Close the underside of a robot's base against water that runs across the bar counter. The base has a round recess, 178 mm across and 6 mm deep, round an opening of 144 mm. In the recess's floor are twelve M4 threads on a 165 mm circle and, inside them, a groove with an O-ring of 150 mm bore and 2 mm cord.

The base then stands flat on a steel counter plate, so nothing may stick out of the recess. The plate carries no load except the O-ring's push, but it lies in spilt juice and cleaning water, often for a whole night. Fitters take it off to reach the wiring. 200 a year.

Standing in juice and cleaner decides the material: stainless 304, which needs no paint that screws could chip. The shape is flat, so it is laser cut, then tumbled and passivated.

The recess limits the thickness. A low M4 button head is 2.2 mm high. With a 3 mm plate that makes 5.2 of the 6 mm; a 4 mm plate would push the heads out against the counter. The screws are 43 mm apart, and 3 mm of steel stays flat enough over that to hold the O-ring squeezed.

The disc is 177 mm across, 0.5 mm clear all round, so it drops in without a fight. Twelve 4.5 mm holes leave 3.7 mm of metal to the edge. They lie outside the O-ring, so the screws themselves need no seal.

The model, in build123d:

```python
"""Bottom plate."""

import math
from collections import namedtuple
from build123d import *

CLEAR = {3: 3.4, 4: 4.5, 5: 5.5}
SINK = {3: 6, 4: 8, 5: 9.5}
BOTTOM_D = 178
BOTTOM_T = 3
BOTTOM_PCD = 165
BOTTOM_SCREWS = 12


def level(z):
    """A face at z that looks up."""
    return Pos(0, 0, z)


def polar(r, angle):
    return r * math.cos(math.radians(angle)), r * math.sin(math.radians(angle))


def ring(pcd, n, start=0):
    return [polar(pcd / 2, start + 360 * k / n) for k in range(n)]


Holes = namedtuple("Holes", "face spots d depth kind blind sink pitch", defaults=("drill", False, None, None))


def clear(face, spots, m, depth, sunk=0):
    return Holes(face, spots, CLEAR[m], depth, sink=(SINK[m], sunk) if sunk else None)


def pilot(holes):
    """Diameter and depth of the drill that goes before a tap or reamer."""
    if holes.kind == "tap":
        return round(holes.d - holes.pitch, 2), holes.depth + 3 * holes.pitch
    return (round(holes.d - 0.2, 1), holes.depth + 1) if holes.kind == "ream" else (holes.d, holes.depth)


def outline(points, plane=Plane.XY):
    """A face through points; a third number rounds that corner, or chamfers it if it is negative."""
    with BuildSketch(plane) as sketch:
        Polygon(*[p[:2] for p in points], align=None)
        for u, v, size in (p for p in points if len(p) == 3):
            corner = sketch.vertices().sort_by_distance((u, v, 0))[0]
            fillet(corner, size) if size > 0 else chamfer(corner, -size)
    return sketch.sketch


def disc(d):
    with BuildSketch() as sketch:
        Circle(d / 2)
    return sketch.sketch


def spin(profile, at=Location(), mode=Mode.ADD):
    """Revolves a profile of (radius, z) about the z of a frame."""
    revolve(at * outline(profile, Plane.XZ), Axis(at.position, at.z_axis.direction), mode=mode)


def prism(sketch, z0, z1, at=Location(), mode=Mode.ADD):
    """Extrudes a sketch from z0 to z1 of a frame."""
    extrude(at * level(z0) * sketch, amount=z1 - z0, dir=at.z_axis.direction, mode=mode)


def pocket(sketch, z0, z1, at=Location()):
    prism(sketch, z0, z1, at, Mode.SUBTRACT)


def drill(*patterns):
    """Cuts patterns of holes into the part that is being built."""
    for holes in patterns:
        r, (core, deep) = holes.d / 2, pilot(holes)
        mouth = [(0, holes.sink[1]), (holes.sink[0] / 2, holes.sink[1]), (holes.sink[0] / 2, 0)] if holes.sink else [(0, 0)]
        floor = [(core / 2, -holes.depth), (core / 2, -deep), (0, -deep - 0.18 * core)] if holes.blind else [(0, -holes.depth)]
        with BuildPart(mode=Mode.PRIVATE) as bit:
            spin([*mouth, (r, 0), (r, -holes.depth), *floor])
        add([holes.face * Pos(x, y) * bit.part for x, y in holes.spots], mode=Mode.SUBTRACT)


def flat_piece(sketch, thickness, *patterns, window=None):
    with BuildPart() as piece:
        prism(sketch, 0, thickness)
        if window:
            pocket(window, 0, thickness)
        drill(*patterns)
    return piece.part


BOTTOM_SPOTS = ring(BOTTOM_PCD, BOTTOM_SCREWS)

result = flat_piece(disc(BOTTOM_D - 1), BOTTOM_T, clear(level(BOTTOM_T), BOTTOM_SPOTS, 4, BOTTOM_T))
```
